This is the metal centre of a drive wheel for a 600 kg rack carrier; 1,000 are needed a year.

Take the wheel's inner edge, facing the vehicle, as zero and measure outward. A polyurethane tyre, 50 wide, 200 outside and 185 inside, is moulded round the core from 0 to 50. The reducer's output flange, 70 in diameter, has its face at 33. It carries a 32 mm pilot, 6 long, and six M8 threads on a 52 circle. The fixed reducer body, 94 in diameter, reaches into the wheel as far as 27, so the wheel must pass round it.

In a bend the wheel carries 2.4 kN, and the motor's peak torque is 90 N·m. The tread must run true to the pilot. The screws go in from outside. Indoor floors, some grit.

The reducer reaches 27 mm into the wheel, so the core has to be a dish: a rim with a web near its outer side. This also puts the middle of the tyre, at 25, behind the flange face at 33, which keeps the load close to the reducer's bearings.

Turned from solid, each core would start as 3.6 kg of aluminium and end near 1.1 kg. I sand-cast it in A356 and machine only what must be true. The rim is 7 thick at its edges and grows by 2° of draft towards the web, with 5 mm fillets. The web is 10.5 thick as cast. It is faced on both sides over a 76 circle, down to 7.5, where flange and screws bear.

The 32 bore centres the core on the flange and on the tyre mould's mandrel, so the tread can be turned true to it. Six 9 mm holes take the M8 screws, whose clamping carries the torque.

The part in CadQuery (millimetres):

```python
"""Wheel core."""

import math
import cadquery as cq

CLEAR = {3: 3.4, 4: 4.5, 5: 5.5, 6: 6.6, 8: 9}  # clearance holes
WHEEL_W = 50
CORE_D = 185
CORE_RIM_D = 171
CORE_WEB = (33, 42)
CORE_DRAFT = 2
HUB_PILOT_D = 32
HUB_CIRCLE = 52
CORE_CHAMFER = 1

CORE_SEAT_D, CORE_SEAT = 76, 1.5  # the web is faced on both sides, where flange and screws bear

slope = math.tan(math.radians(CORE_DRAFT))
web = CORE_WEB[0] - CORE_SEAT

# The wheel's rim and web, with their draft, seats and pilot bore
profile = [
    (HUB_PILOT_D / 2, CORE_WEB[0]),
    (CORE_SEAT_D / 2, CORE_WEB[0]),
    (CORE_SEAT_D / 2 + CORE_SEAT, web),
    (CORE_RIM_D / 2 - web * slope, web),
    (CORE_RIM_D / 2, 0),
    (CORE_D / 2, 0),
    (CORE_D / 2, WHEEL_W),
    (CORE_RIM_D / 2, WHEEL_W),
    (CORE_RIM_D / 2 - (WHEEL_W - CORE_WEB[1]) * slope, CORE_WEB[1]),
    (CORE_SEAT_D / 2 + CORE_SEAT, CORE_WEB[1]),
    (CORE_SEAT_D / 2, CORE_WEB[1] - CORE_SEAT),
    (HUB_PILOT_D / 2, CORE_WEB[1] - CORE_SEAT),
]
body = cq.Workplane("XZ").polyline(profile).close().revolve(360, (0, 0), (0, 1))

# Fillets where the web meets the rim
body = (
    body.edges("%CIRCLE")
    .filter(lambda e: CORE_SEAT_D / 2 + 2 * CORE_SEAT < e.radius() < CORE_RIM_D / 2 - 0.1)
    .fillet(5)
)

for diameter, size in ((HUB_PILOT_D, 0.5), (CORE_RIM_D, CORE_CHAMFER)):
    body = (
        body.edges("%CIRCLE")
        .filter(lambda e: math.isclose(e.radius(), diameter / 2, abs_tol=1e-5))
        .chamfer(size)
    )

result = (
    body.copyWorkplane(cq.Workplane("XY", origin=(0, 0, WHEEL_W)))
    .polarArray(HUB_CIRCLE / 2, 0, 360, 6)
    .hole(CLEAR[8])
)
```
